Technicians must get at the roof and right-hand heaters of a benchtop vacuum oven. This part is the cabinet's roof and right side, and it lifts away for that. Origin at the cabinet's front left corner on the bench: x right, y back, z up.

- Cabinet outside: x 0 to 394, y 0 to 570, z 15 to 425.
- The fixed left wall ends at z 416.7, but at z 387 in two notches, 32 mm wide and centred on y 170 and 470. A control column hides it and offers M4 screws, from the left, at y 170 and 470, z 396.
- The fixed floor has an upstand on the right, outer face at x 392.8, 22 mm high, with M4 threads at y 120, 325, 530, z 27.
- The back plate screws on at y 570: M4 at x 40 and 340, z 413, and at x 382, z 220.
- A door latch post bolts through the right side, M5 at y 22.5, z 230.5, into a frame behind. It pulls forwards with 40 N.
- Skin near 65 °C; wiped with isopropanol.
- Yearly need: 400.

One bent sheet of 1.2 mm 304 makes both faces, so five screws and the latch post free it once the back plate is off and the column is open. It needs no paint under solvent and heat.

The left edge turns down only 8 mm to meet the fixed wall, and the column hides that seam. Two tabs, 30 mm wide, reach further down to the column's screws.

The front edges have 16 mm lips. The rear edges have 22 mm flanges, wide enough for the clinch nuts that take the back plate, since the sheet is too thin to tap. The corners are mitred with a 0.3 mm gap, so the lips can be folded without touching.

Along the bottom right, 5 mm holes give the M4 screws 1 mm of play to line up with the upstand. The latch's bolt passes through a 5.5 mm hole, and its 40 N goes into the frame behind.

CAD program (OpenSCAD, mm):

```openscad
// Cover.

$fn = 96;

T = 1.2;
RELIEF = 0.5;  // corner relief
BEND = 2 * T;  // outside bend radius
GAP = 0.3;     // gap between flanges
CORNER = BEND + RELIEF;
CLINCH = 5.4;
CLEAR = 5;
WIDTH = 394;
DEPTH = 570;
HEIGHT = 410;
FOOT = 15;
LIP = 16;
TOP = FOOT + HEIGHT;
MIDDLE = FOOT + HEIGHT / 2;
SEAM = TOP - 8;  // the cover's seam behind the column
LAP = 22;
TAB = 30;
EDGE = 12;       // screws from an edge
CZ = 229;
BOLT_OFF = 14.5;
INNER_AXIS = 2;
DOOR_BOLT_Y = INNER_AXIS - BOLT_OFF;
LATCH_R = 35;
PAST_CENTRE = 1.5;
RECEIVER = [DOOR_BOLT_Y + LATCH_R, CZ + PAST_CENTRE];
COLUMN_ROW = 176;
TAB_SCREWS = [for (y = [170, 470]) [y, MIDDLE + COLUMN_ROW]];
COVER_SCREWS = [for (y = [120, 325, 530]) [y, FOOT + EDGE]];
BACK_SCREWS = [[40, TOP - EDGE], [340, TOP - EDGE], [WIDTH - EDGE, MIDDLE]];

// Rotations that point a cylinder's axis out of a wall
RIGHT = [0, 90, 0];
LEFT = [0, -90, 0];
REAR = [-90, 0, 0];

eps = 0.01;

module block(x, y, z) {
    translate([x[0], y[0], z[0]])
        cube([x[1] - x[0], y[1] - y[0], z[1] - z[0]]);
}

module pierce(d, way, points) {
    for (p = points)
        translate(p) rotate(way) cylinder(d = d, h = 7, center = true);
}

// Unit normal to the left of the line from p to q
function left(p, q) = let (d = (q - p) / norm(q - p)) [-d.y, d.x];

// Arc of radius r round the square left-hand bend at point i
function bend(points, i, r) =
    let (a = left(points[i - 1], points[i]),
         b = left(points[i], points[i + 1]),
         centre = points[i] + BEND * (a + b),
         steps = $fn / 4)
    [for (k = [0 : steps])
        let (angle = 90 * k / steps)
        centre - r * (a * cos(angle) + b * sin(angle))];

// Section of bent sheet: the points trace one face, and the metal lies to their left
module section(points) {
    n = len(points) - 1;
    near = [
        points[0],
        for (i = [1 : n - 1]) each bend(points, i, BEND),
        points[n]
    ];
    far = [
        points[0] + T * left(points[0], points[1]),
        for (i = [1 : n - 1]) each bend(points, i, BEND - T),
        points[n] + T * left(points[n - 1], points[n])
    ];
    polygon(concat(near, [for (i = [len(far) - 1 : -1 : 0]) far[i]]));
}

// Sheet bent along an axis, from start to end
module folded(axis, points, start, end) {
    place = axis == "Y" ? [0, end, 0] : axis == "X" ? [start, 0, 0] : [0, 0, start];
    turn = axis == "Y" ? [90, 0, 0] : axis == "X" ? [90, 0, 90] : [0, 0, 0];
    translate(place) rotate(turn)
        linear_extrude(end - start) section(points);
}

module mitre(x, y, z, angle, cut = [-GAP / 2, GAP / 2]) {
    translate([x, y, z]) rotate([0, angle, 0])
        block([-2 * LAP, 2 * LAP], [-T - eps, T + eps], cut);
}

module cover() {
    difference() {
        union() {
            difference() {
                union() {
                    folded("Y", [[WIDTH, FOOT], [WIDTH, TOP], [0, TOP], [0, SEAM]],
                           BEND, DEPTH - BEND);
                    folded("Z", [[WIDTH - LIP, 0], [WIDTH, 0], [WIDTH, DEPTH], [WIDTH - LAP, DEPTH]],
                           FOOT, TOP - CORNER);
                    folded("X", [[DEPTH, TOP - LAP], [DEPTH, TOP], [0, TOP], [0, TOP - LIP]],
                           CORNER, WIDTH - CORNER);
                }
                mitre(0, 0, TOP, 45, [-LIP, GAP / 2]);
                for (y = [0, DEPTH])
                    mitre(WIDTH, y, TOP, -45);
            }
            for (p = TAB_SCREWS)
                block([0, T], [p[0] - TAB / 2, p[0] + TAB / 2], [p[1] - 8, SEAM + eps]);
        }
        pierce(CLINCH, LEFT, [for (p = TAB_SCREWS) [0, p[0], p[1]]]);
        pierce(CLINCH, REAR, [for (p = BACK_SCREWS) [p[0], DEPTH, p[1]]]);
        pierce(CLEAR, RIGHT, [for (p = COVER_SCREWS) [WIDTH, p[0], p[1]]]);
        pierce(5.5, RIGHT, [[WIDTH, RECEIVER[0], RECEIVER[1]]]);
    }
}

cover();
```
